The inner end of a transformer's foil winding has to be brought out and bolted to a busbar.

Datum: the foot of the winding for heights, and the flat insulation under the foil for distances outwards.
- The foil is copper, 42 mm high (from 1 to 43 mm) and 1.2 mm thick. It is soldered to this part while flat, then wound over it. The coil ends at 44 mm.
- The busbar's flat contact face looks up, 49 mm above the foot. Its M8 bolt stands 31 mm out; as coils vary, allow for 31 to 39 mm. Washers are 20 mm across.
- The way out is an opening 33 mm wide that ends 56 mm above the foot; keep 2.5 mm clear of its edges.
- Current: 150 A for an hour, at most 3.5 A/mm²
- 1,500 a year

The part is a conductor with one corner, so it is a strip of ETP copper, 27 x 3 mm, laser-cut and bent once to a 3 mm inside radius. It is tinned, which helps the soldering and keeps the bolted face good.

The upright leg reaches down to 4.5 mm above the winding's foot. That gives the foil 38.5 mm of soldered lap over the full 27 mm width, and the bend starts above the coil, so the lap is flat.

The top run lies on the busbar at 49 mm and passes 5 mm over the coil. In the opening it has 3 mm at each side and 4 mm above.

A slot 9 mm wide and 20 mm long lets the bolt stand anywhere from 30 to 41 mm out. Beside it 18 x 3 = 54 mm² of copper remains, or 2.8 A/mm² at 150 A. The run ends 52.5 mm out.

The model, in build123d:

```python
"""Start flag.

The origin is the corner of the strip's centre line, 50.5 mm above the winding's foot and 1.5 mm out from the insulation. Z is up, -Y is outwards.
"""

from build123d import *

CLEAR = {4: 4.5, 5: 5.5, 6: 6.6, 8: 9, 10: 11}
COPPER_T = 3
COPPER_R = 3
FLAG_W = 27
FLAG_LEG = 46
START_REACH = 51
SLOT_AT = 34
SLOT_L = 20


def bent_strip(plane, corners, thickness, radius, width):
    """Strip bent along a centre line, with that inside radius."""
    with BuildPart() as strip:
        with BuildSketch(plane):
            for side in (Side.LEFT, Side.RIGHT):
                with BuildLine():
                    FilletPolyline(*corners, radius=radius + thickness / 2)
                    offset(amount=thickness / 2, side=side)
                make_face()
        extrude(amount=width / 2, both=True)
    return strip.part


strip = bent_strip(Plane.YZ, [(0, -FLAG_LEG), (0, 0), (-START_REACH, 0)], COPPER_T, COPPER_R, FLAG_W)
with BuildPart() as flag:
    add(strip)
    with BuildSketch():
        with Locations((0, -SLOT_AT)):
            SlotOverall(SLOT_L, CLEAR[8], rotation=90)
    extrude(amount=COPPER_T, both=True, mode=Mode.SUBTRACT)

result = flag.part
```
